Two end sensors of a vertical axis need a carrier that lets a fitter shift them. Take x from the axis and heights from the deck.

The carrier goes on the front of a plate whose edge is at x = 207. The plate has M3 threads at x = 203, heights 254 and 364. Each sensor is 40 long, 18 high and 10 thick, with its sensing face at x = 184. Two M3 screws, 10 apart in height, pass through it 29 behind that face. A steel flag moves past the sensing faces and reaches back to 4.5 mm from the plate; it should cover a sensor's full thickness.

Nominal sensor heights are 316 and 210. The upper one must be movable from 10 below to 30 above, the lower one by 10 each way. The only load is the pull of a cable. 60 a year.

Bolted straight to the plate, a sensor would be only half covered by the flag, and its own screws at x = 213 would miss the plate altogether. The strip solves both.

It is 12 mm thick, so the sensors stand 12 to 22 ahead of the plate, wholly beside the flag. At 25 wide it reaches from x = 199 to 224, level with the sensors' rear ends, and overhangs the plate by 17. At 211 long it carries both sensors.

Adjustment comes from rows of M3 threads at 10 mm pitch, the sensor's own screw spacing: seven for the upper sensor, four for the lower. The topmost hole stays unused, because a sensor screwed there would sit on the strip's own screw head. Moving a sensor one hole shifts it 10 mm, and it cannot creep as it could in a slot.

Flat bar of 6061, milled in two set-ups, is enough for this load. Two 3.4 mm holes take the screws into the plate.

The model, in CadQuery:

```python
"""Sensor strip, drawn about its middle, with its back on z = 0 and y upward.

The origin lies 211.5 from the axis and 279 above the deck. CROSS_Z, STRIP_Z and PRESS_SENSOR_Z count from the floor, 857 below the deck.
"""

import cadquery as cq

SENSOR_HOLES = [(29, -5), (29, 5)]
SENSOR_GAP = 5
FLAG = (30, 21, 60)
PRESS_RANGE = (-80, 20)
CROSS_Z = 1123
CROSS_W = 358
CROSS_SPAN = (-27, 45)
STRIP, STRIP_X, STRIP_Z, STRIP_HOLES = (25, 211, 12), 211.5, 1136, [(-8.5, -25), (-8.5, 85)]
PRESS_SENSOR_X = CROSS_W / 2 + SENSOR_GAP
PRESS_SENSOR_Z = (1173, CROSS_Z + CROSS_SPAN[1] - FLAG[1] + PRESS_RANGE[0])  # the flag covers the upper one's middle from a travel of 5 to the top, and reaches the lower one's at the bottom
STRIP_ROWS = (range(-15, 46, 10), range(-15, 16, 10))  # tapped holes about each sensor, by which it is moved
FREE = {3: 3.4, 4: 4.5, 5: 5.5, 6: 6.6, 8: 9}

sensors = [(PRESS_SENSOR_X + SENSOR_HOLES[0][0] - STRIP_X, z + k - STRIP_Z) for z, row in zip(PRESS_SENSOR_Z, STRIP_ROWS) for k in row]

result = (
    cq.Workplane("XY")
    .box(*STRIP, centered=(True, True, False))
    .faces(">Z")
    .workplane(origin=(0, 0, 0))
    .pushPoints(STRIP_HOLES)
    .hole(FREE[3])
    .pushPoints(sensors)
    .hole(3)
)
```
